- Closes the raised right side of a bench instrument's base, beside a water bath, level with the worktop.
- Datum: the base's outer front right corner at floor level. x runs inward, y rearward, z up (mm).
- Base shell: inner faces at x = 1.5 and y = 1.5, top edge at z = 87. Its floor is z = 0; a cabinet begins at y = 490.
- Bath worktop: right edge at x = 42, front edge at y = 44, top at z = 87.
- The front opening ends on a slant from (47, 0) to (122, 41), to be closed down to the floor.
- A guard panel's foot tab, 5 thick in x, 30 long and 6 deep, enters from above at (10.5, 75). Hold it sideways within 1 mm.
- A water-pipe clip seats on the plane x = 41, with one M4 screw along x at y = 166, z = 35.5.
- Splashes and daily wiping. 100 a year.

The part needs a flat top and two walls down to the floor, so one folded sheet does it: 1.5 mm DC01, laser-cut, welded to shell and floor, and powder coated with the base.

The top lies at z = 87, flush with the worktop. One flange follows the slant. The other stands at x = 41, which leaves 1 mm to the worktop and gives the pipe clip its seat. Both drop the full 87 mm, so they stand on the floor and can be welded there.

The guard's slot is 6 × 33 mm. That gives the 5 mm tab 0.5 mm a side across, which holds the guard's foot sideways within 1 mm but doesn't keep the guard upright, and 1.5 mm at each end, so the slot doesn't fight the guard's other fixings. A 5.4 mm hole takes an M4 clinch nut for the clip, since 1.5 mm of steel is too thin for a useful M4 thread. Exposed edges are broken by 0.25 mm before folding, because hands wipe here.

CAD program (CadQuery, mm):

```python
"""Right cheek. Here x runs outward from the datum, so the part lies at negative x: the brief's x = 41 is -41."""

import math
import cadquery as cq

CLINCH_HOLE = {3: 4.2, 4: 5.4}
SHEET = 1.5
EDGE_BREAK = 0.25  # on what is too large to tumble: tube ends, outlines, and large windows and vents
WIDTH = 1000
CASTOR_H = 82
CASTOR_PAD_T = 8
TUBE = 40
FRAME_Z = CASTOR_H + CASTOR_PAD_T
FLOOR_Z = FRAME_Z + TUBE
LEDGE = FLOOR_Z + SHEET
RACK_H = 87
INSIDE = WIDTH / 2 - SHEET
MOUTH, BEVEL_X, BEVEL_Y = 453, 378, 41  # the cheeks are bevelled from the mouth toward the racks
RIGHT_CHEEK_X = 459
CAB_Y = 490
GUARD_HALF = 492
GUARD_T = 5
GUARD_TAB_Y = 75
GUARD_TAB_L = 30
BATH_Y = 205
STANDPIPE = (169, -39)
CLIP_Z = 77

bend, slant = 2 * SHEET, math.atan2(BEVEL_Y, MOUTH - BEVEL_X)


def bevel_x(y):
    return MOUTH - y * (MOUTH - BEVEL_X) / BEVEL_Y


def fold_x(y):
    return bevel_x(y) + bend / math.sin(slant)


def spot(x, y):
    return (x - WIDTH / 2, y)


def flange(front, back):
    """A flange folded down from the top sheet along the line front to back, with the sheet to the right of that line."""
    run = cq.Vector(*back) - cq.Vector(*front)
    outward = cq.Vector(0, 0, 1).cross(run)
    centre_z, diagonal = RACK_H - bend, math.sqrt(0.5)
    return (
        cq.Workplane(cq.Plane((*front, 0), outward, run))
        .moveTo(bend, 0)
        .lineTo(bend, centre_z)
        .threePointArc((bend * diagonal, centre_z + bend * diagonal), (0, RACK_H))
        .lineTo(0, RACK_H - SHEET)
        .threePointArc((SHEET * diagonal, centre_z + SHEET * diagonal), (SHEET, centre_z))
        .lineTo(SHEET, 0)
        .close()
        .extrude(run.Length)
    )


CLIP_SPOT = (BATH_Y + STANDPIPE[1], FRAME_Z + CLIP_Z)

start_y, end_y = bend + 0.1, BEVEL_Y + 1.8
corner, wall = spot(fold_x(end_y), end_y), spot(RIGHT_CHEEK_X + bend, end_y)
rear = (wall[0], CAB_Y)

# Top sheet
top = (
    cq.Workplane("XY", origin=(0, 0, RACK_H - SHEET))
    .polyline([spot(INSIDE, SHEET), spot(fold_x(SHEET), SHEET), corner, wall, rear, spot(INSIDE, CAB_Y)])
    .close()
    .extrude(SHEET)
    .edges("|Z and >X and <Y")
    .fillet(2)
)

# Flanges along the bevel and the rack wall
cheek = top.union(flange(spot(fold_x(start_y), start_y), corner))
cheek = cheek.union(flange((wall[0], end_y + 2 * bend), rear))

# Slot for the guard's tab
tab_x = spot(GUARD_HALF - GUARD_T / 2, 0)[0]
slot = (
    cq.Workplane("XY", origin=(tab_x, GUARD_TAB_Y, RACK_H - SHEET))
    .rect(GUARD_T + 1, GUARD_TAB_L + 3)
    .extrude(SHEET)
    .edges("|Z")
    .fillet(1)
)
cheek = cheek.cut(slot)

# Clinch hole for the standpipe clip
clip_hole = (
    cq.Workplane("YZ", origin=(RIGHT_CHEEK_X - WIDTH / 2, CLIP_SPOT[0], CLIP_SPOT[1] - LEDGE))
    .circle(CLINCH_HOLE[4] / 2)
    .extrude(SHEET)
)
cheek = cheek.cut(clip_hole)

# Break the long edges of the outline and the slot; the clinch hole and short flange ends stay sharp
slot_and_side = cheek.edges("|Y").filter(lambda edge: edge.Center().x > -20)
result = (
    cheek.edges("|X or |Z or <Z")
    .add(slot_and_side)
    .filter(lambda edge: edge.Length() > 10)
    .chamfer(EDGE_BREAK)
)
```
